Two identical cheeks hold a 19 mm wide, 8 g flight camera between them in the nose of a small quadcopter, and let the pilot set its upward tilt anywhere from 10 to 40 degrees and lock it. From the camera's pivot, an M2 screw, the floor plate's top is 13.5 mm below and the roof plate's underside 20 mm above; the floor is 2.5 mm thick, the roof 2 mm, and both have slots 2.2 mm wide with round ends, 6.6 mm long centred 13.5 mm behind the pivot and 4.6 mm long centred 3.5 mm ahead. The camera has a second M2 thread 5 mm from the pivot, straight below it at zero tilt; 500 cheeks are needed a year, and they see crashes and dust.

Floor and roof already hold the cheek at both ends, so it needs no screws of its own. It is 2 mm phenolic laminate, routed, with two tabs at the top and two at the bottom. Tabs 5 and 3 mm long are 1.6 mm shorter than the slots, so their square ends clear the round ones, and they stop 0.2 mm short of the plates' outer faces. Round reliefs beside each tab let the square shoulders seat fully.

The tilt needs a pivot, a stop and a lock. The second M2 screw does the last two jobs in an arc slot of 5 mm radius. The slot is 2.2 mm wide for a 2 mm screw, so its path is shortened by the play at each end, and the screw stops the camera 15 degrees either side of 25. Tightening it clamps the camera.

A triangular window behind the camera takes out weight.

CAD program (build123d, mm):

```python
"""Camera cheek. Drawn flat: x runs forward from the middle of the craft, y up from the underside of the floor plate; the camera's pivot is at (66, 16). The screw in the arc slot ends the camera's tilt, and clamps it."""

import math
from build123d import *

PLATE_T, TOP_T, ARM_T, CHEEK_T = 2.5, 2, 6, 2  # plate thicknesses
BAY_H = 25
ARM_Z = PLATE_T
MAIN_Z = ARM_Z + ARM_T
DECK_Z = MAIN_Z + PLATE_T
TOP_Z = DECK_Z + BAY_H
ROOF_Z = TOP_Z + TOP_T
EDGE_BREAK = 0.5
M2_CLEAR = 2.2
CHEEK_TABS = [(52.5, 5), (69.5, 3)]  # middle, length
CHEEK_X = (46, 74.5)
CHEEK_WINDOW = [(49.5, 8, 1.2), (57.5, 17, 1.2), (49.5, 28, 1.2)]
FIT = 0.2
CAMERA_AT, CAMERA_TILT, TILT_RANGE, TILT_PIN = (66, 16), 25, 15, 5


def outline(corners, plane=Plane.XY):
    """A face from corners (x, y, radius), each rounded by a tangent arc."""
    points, turns = [Vector(x, y) for x, y, _ in corners], []
    for k, (here, (_, _, radius)) in enumerate(zip(points, corners)):
        back, on = (points[k - 1] - here).normalized(), (points[(k + 1) % len(points)] - here).normalized()
        half = math.radians(back.get_angle(on)) / 2
        if abs(half - math.pi / 2) > 1e-6:
            reach = radius / math.tan(half)
            turns.append((here + back * reach, here + (back + on).normalized() * radius * (1 / math.sin(half) - 1), here + on * reach))
    edges = []
    for (a, b, c), (after, _, _) in zip(turns, turns[1:] + turns[:1]):
        edges += [Edge.make_three_point_arc(a, b, c)] if (a - c).length > 1e-6 else []
        edges.append(Edge.make_line(c, after))
    face = Face(Wire(edges))
    return plane * (face if face.normal_at().Z > 0 else -face)


rear, front = CHEEK_X
with BuildPart() as cheek:
    extrude(outline([(rear, PLATE_T, 1), (front, PLATE_T, 1), (front, TOP_Z, 1), (rear, TOP_Z, 1)]), CHEEK_T)
    with BuildSketch() as tabs:
        for x, length in CHEEK_TABS:
            with Locations((x, ROOF_Z / 2)):
                Rectangle(length, ROOF_Z - 2 * FIT)
        chamfer(tabs.vertices(), EDGE_BREAK)
    extrude(amount=CHEEK_T)
    with Locations(*[(x + side * (length / 2 + 1.1), z) for x, length in CHEEK_TABS for side in (-1, 1) for z in (PLATE_T, TOP_Z)]):
        Hole(1.1)  # corner reliefs
    extrude(outline(CHEEK_WINDOW), CHEEK_T, mode=Mode.SUBTRACT)
    with Locations(CAMERA_AT):
        Hole(M2_CLEAR / 2)
    swing = TILT_RANGE - math.degrees((M2_CLEAR - 2) / 2 / TILT_PIN)
    with BuildSketch():
        with BuildLine(mode=Mode.PRIVATE):
            path = CenterArc(CAMERA_AT, TILT_PIN, CAMERA_TILT - 90 - swing, 2 * swing)
        SlotArc(path, M2_CLEAR)
    extrude(amount=CHEEK_T, mode=Mode.SUBTRACT)

result = cheek.part
```
